The upper motor of each robot leg swings close to hanging cables. It needs a soft cover, so that the cables do not rub on its edges and joints. Distances are back from the actuator's pivot, in mm.

- Gearbox: 52 across, to 90. Behind it the motor, 50 across, to 142; the brake, 48 across, to 162; and the encoder, 52 across, ending at 180.
- Screw heads stand 1.5 out round the gearbox, centred at 53 and 5 across.
- A terminal box, 15 wide, stands on one side from 152 to 178. Its plugs must stay free.
- The cover must go on and come off with the motor in place.
- Indoor use; eight a year.

Felt is soft, follows the round case and can be cut by hand, which suits eight pieces without any tool. At 3 mm thick it bridges the joints between gearbox, motor and brake.

It is cut flat and rolled, with one seam along the terminal box's side, so it wraps round a motor that is already mounted. Its inside is 50.7 mm, 2.5% smaller than the gearbox; drawn closed, it grips there without glue. Over the motor it is 0.7 mm loose, and a cable tie can draw it in and hold it.

The sleeve runs from 58 to 180 mm, so it ends 2.5 mm behind the screw heads. A notch at the rear, 30 mm long and about 16 mm wide, lets the terminal box through.

Felt also keeps heat in. Whether the motor stays cool enough under it has to be tested.

The model, in build123d:

```python
"""Motor sleeve. The actuator's pivot is at the origin and Z runs forward, so distances back are negative; the terminal box is on +X."""

import math
from functools import cache
from build123d import *

MOTOR_D, MOTOR_STACK = 52, (-48, -90, -142, -162, -180)  # gearbox, motor, brake, encoder
TERMINAL_BOX = (15, 45, -178, -152)  # wide, high, from, to
MOTOR_SLEEVE = (3, MOTOR_STACK[-1], -58)
SLEEVE_SEAM, SLEEVE_STRETCH = 0.4, 0.025


def sin(degrees):
    return math.sin(math.radians(degrees))


def cos(degrees):
    return math.cos(math.radians(degrees))


def turned_by(point, angle, about=(0, 0)):
    return about[0] + point[0] * cos(angle) - point[1] * sin(angle), about[1] + point[0] * sin(angle) + point[1] * cos(angle)


def tangents(belt, grow=0):
    """The straight runs of a belt: start, end, heading, and the radius of the circle that follows."""
    circles = [(c[0], c[1], (c[2] if len(c) > 2 else 0) + grow) for c in belt]
    runs = []
    for (x0, y0, r0), (x1, y1, r1) in zip(circles, circles[1:] + circles[:1]):
        heading = math.atan2(y1 - y0, x1 - x0) + math.asin((r0 - r1) / math.hypot(x1 - x0, y1 - y0))
        nx, ny = math.sin(heading), -math.cos(heading)
        runs.append(((x0 + r0 * nx, y0 + r0 * ny), (x1 + r1 * nx, y1 + r1 * ny), (-ny, nx), r1))
    return runs


def outline(belt, grow=0):
    runs = tangents(belt, grow)
    with BuildSketch() as sketch:
        with BuildLine():
            for (start, end, heading, radius), after in zip(runs, runs[1:] + runs[:1]):
                Line(start, end)
                if radius:
                    TangentArc(end, after[0], tangent=heading)
        make_face()
    return sketch.sketch


def turned(profile):
    """A belt of (radius, z), revolved about Z."""
    with BuildPart() as part:
        revolve(Plane.XZ * outline(profile), Axis.Z)
    return part.part


def stepped(*rows, bore=0):
    """A shaft or ring from rows of (diameter, from, to)."""
    return turned([(bore / 2, rows[0][1]), *[(d / 2, z) for d, *ends in rows for z in ends], (bore / 2, rows[-1][2])])


def sleeve(inside, thick, start, end, notch=None):
    """Felt, drawn tight round the actuator and sewn along +X."""
    inside *= 1 - SLEEVE_STRETCH
    with BuildPart() as felt:
        add(stepped((inside + 2 * thick, start, end), bore=inside))
        with Locations((0, 0, start)):
            Box(inside, SLEEVE_SEAM, end - start, align=(Align.MIN, Align.CENTER, Align.MIN), mode=Mode.SUBTRACT)
        if notch:
            with BuildSketch(Plane.XY.offset(start)):
                Polygon((0, 0), turned_by((inside, 0), -notch[0]), turned_by((inside, 0), notch[0]), align=None)
            extrude(amount=notch[1] - start, mode=Mode.SUBTRACT)
    return felt.part


SLEEVE_NOTCH = (18, TERMINAL_BOX[3] + 2)  # degrees each way, up to


@cache
def make_motor_sleeve():
    return sleeve(MOTOR_D, *MOTOR_SLEEVE, SLEEVE_NOTCH)


result = make_motor_sleeve()
```
